Closing the front of a small speaker cabinet, this piece carries the loudspeaker and keeps the sound from its rear away from the front; 100,000 a year. With z 0 on the cabinet's 0.8 mm wide ledge, in the middle of its 64.5×65.5 mouth with 6.3 corners (mm, z forward), boss tops for 2 mm screws stand at (±27,±18,-19), the loudspeaker's 40 mm rim, 2.5 thick with a 36 mm moving part, centres on (0,3), and a 1 mm circuit board ends at y -24.2, z -0.3, where it pushes forward with 35 N and may arrive 0.45 high or low. In front, a 50×46×0.8 screen with 10 mm corners centres on (0,3) and must stay behind z 2, where a frame lies on top with 1.8 mm pegs at (±27.5,±27.5) and a 7.2×4 light guide at (0,-25). Double-sided tape holds the frame all round and seals the holes for pegs and guide.

Sealing comes first: a 2 mm ABS plate laps the ledge by 0.65 mm all round. Its four posts end 0.1 mm short of the bosses, so the screws pull the rim shut before the posts touch. Each post is a well with a 1.5 mm floor, so a short screw reaches the boss and its head sits deep below the frame.

The loudspeaker is glued in a 3 mm deep ring behind a 36 mm opening, which leaves 2 mm of its rim to seal on. A 0.9 mm recess in front sinks the screen below the frame.

Two forks take the board's edge. Their 3.2 mm mouths catch it when it strays and narrow to 1.1. The floors are 1.2 mm wide, so 35 / (2 x 1.2 x 1) = 15 MPa, and they crush slightly if a board is long. All features lie along the draw of a simple two-plate mould.

CAD program (OpenSCAD, mm):

```openscad
// Baffle. Carries the driver, and reaches the housing's bosses with four hollow posts; z = 0 is its back face

$fn = 96;
eps = 0.01;

WIDTH = 67;
HEIGHT = 68;
DEPTH = 34;
CORNER_R = 7.5;
WALL = 2;
RIB = 1.2;
ROOT_R = 0.5;
DRAFT = 0.5;
FIT = 0.1;
ROW_Y = -25.9;
LEDGE = 0.8;
LIP_PLAY = 0.15;
PLATE = 2;
BEZEL_Z = DEPTH - PLATE;
BAFFLE_Z = BEZEL_Z - PLATE;
SCREW_PITCH = [54, 36];
SCREW_HOLE_D = 2.4;
BOSS_TOP = 11;
POST_D = 6.6;
WELL_D = 4.4;
POST_FLOOR = 1.5;
POST_Z = BOSS_TOP + FIT; // the baffle's rim lands first, so the screws draw it tight on the ledge
SCREEN_Y = 3;
SCREEN = [46, 42];
SCREEN_R = 8;
GRILLE_RECESS = 0.9;
GRILLE_LAP = 2;
DOWEL_PITCH = 55;
DOWEL_D = 1.8;
LAMP_PITCH = 3.2;
LAMP_H = 0.6;
LAMP_BODY_D = 4;
SEAT_PLAY = 0.25; // round the driver, grille, dowels and light guide
DRIVER_D = 40;
CONE_D = 36;
SEAT_H = 3;
BOARD_T = 1;
BOARD_STOP = 0.3;
FORK_X = 22;
FORK_W = 5.2;
FORK_H = 3;
FORK_MOUTH = 3.2;
FORK_GRIP = 1;
USB = [7.5, 2.4, 5];
PARTS_Y = ROW_Y + USB[1] / 2;
BOARD_Y = PARTS_Y + BOARD_T / 2;
LAMP_Y = PARTS_Y - LAMP_H / 2;
SLOPE = tan(DRAFT);

reach = BAFFLE_Z - POST_Z;
lamp_slot_h = LAMP_BODY_D + 2 * SEAT_PLAY;
seat_r = DRIVER_D / 2 + SEAT_PLAY;
seat_draft = SEAT_H * SLOPE;

module rounded_rect(size, r) {
    offset(r = r)
        square([size[0] - 2 * r, size[1] - 2 * r], center = true);
}

// The cabinet's drafted section at depth z, inset from its outside.
module outline(inset, z = DEPTH) {
    total = inset + (DEPTH - z) * SLOPE;
    rounded_rect([WIDTH - 2 * total, HEIGHT - 2 * total], CORNER_R - total);
}

module screen(lap = 0) {
    rounded_rect([SCREEN[0] + 2 * lap, SCREEN[1] + 2 * lap], SCREEN_R + lap);
}

// Children at the four corners of a centred rectangle
module corners(pitch) {
    for (x = [-1, 1], y = [-1, 1])
        translate([x * pitch[0] / 2, y * pitch[1] / 2])
            children();
}

// Round bar that widens upwards by the draft
module drafted_cylinder(d, h) {
    cylinder(h = h, d1 = d, d2 = d + 2 * h * SLOPE);
}

// Fillet under the plate, round a drafted wall of radius r at z = 0
module root_fillet(r) {
    steps = 12;
    cx = r - ROOT_R * SLOPE + ROOT_R / cos(DRAFT);
    arc = [
        for (i = [0:steps])
            let (a = 90 + i * (90 - DRAFT) / steps)
                [cx + ROOT_R * cos(a), -ROOT_R + ROOT_R * sin(a)]
    ];
    rotate_extrude()
        polygon(concat(arc, [
            [r - ROOT_R, arc[steps][1]],
            [r - ROOT_R, eps],
            [cx, eps]
        ]));
}

module plate() {
    difference() {
        linear_extrude(PLATE)
            difference() {
                outline(WALL - LEDGE + LIP_PLAY, BAFFLE_Z);
                translate([0, SCREEN_Y])
                    circle(d = CONE_D);
                hull()
                    for (x = [-1, 1])
                        translate([x * LAMP_PITCH / 2, LAMP_Y])
                            circle(d = lamp_slot_h);
                corners([DOWEL_PITCH, DOWEL_PITCH])
                    circle(r = DOWEL_D / 2 + SEAT_PLAY);
            }
        // Grille recess
        translate([0, SCREEN_Y, PLATE - GRILLE_RECESS])
            linear_extrude(GRILLE_RECESS + eps)
                screen(GRILLE_LAP + SEAT_PLAY);
    }
}

// Driver seat
module seat() {
    rotate_extrude()
        polygon([
            [seat_r, eps],
            [seat_r + RIB, eps],
            [seat_r + RIB, 0],
            [seat_r + RIB - seat_draft, -SEAT_H],
            [seat_r + seat_draft, -SEAT_H],
            [seat_r, 0]
        ]);
    root_fillet(seat_r + RIB);
}

// Two forks funnel the board's front edge in and take the plug's push; their narrow floors crush if the board is long
module fork() {
    notch = (BOARD_T + FIT) / 2;
    mouth = FORK_MOUTH / 2;
    tip = (FORK_MOUTH + FORK_W) / 4;
    prong = [
        [FORK_W / 2, eps],
        [FORK_W / 2, 0],
        [tip, -FORK_H],
        [mouth, -FORK_H],
        [notch, -BOARD_STOP - FORK_GRIP],
        [notch, -BOARD_STOP]
    ];
    rotate([90, 0, 90])
        linear_extrude(RIB, center = true)
            polygon(concat(
                [for (p = prong) [-p[0], p[1]]],
                [for (i = [len(prong) - 1:-1:0]) prong[i]]
            ));
}

module post() {
    translate([0, 0, -reach])
        drafted_cylinder(POST_D, reach + eps);
    root_fillet(POST_D / 2 + reach * SLOPE);
}

difference() {
    union() {
        plate();
        translate([0, SCREEN_Y, 0])
            seat();
        for (x = [-FORK_X, FORK_X])
            translate([x, BOARD_Y, 0])
                fork();
        corners(SCREW_PITCH)
            post();
    }

    // Posts, with a well for each screw
    corners(SCREW_PITCH) {
        translate([0, 0, POST_FLOOR - reach])
            drafted_cylinder(WELL_D, reach + PLATE);
        translate([0, 0, -reach - eps])
            cylinder(h = reach, d = SCREW_HOLE_D);
    }
}
```
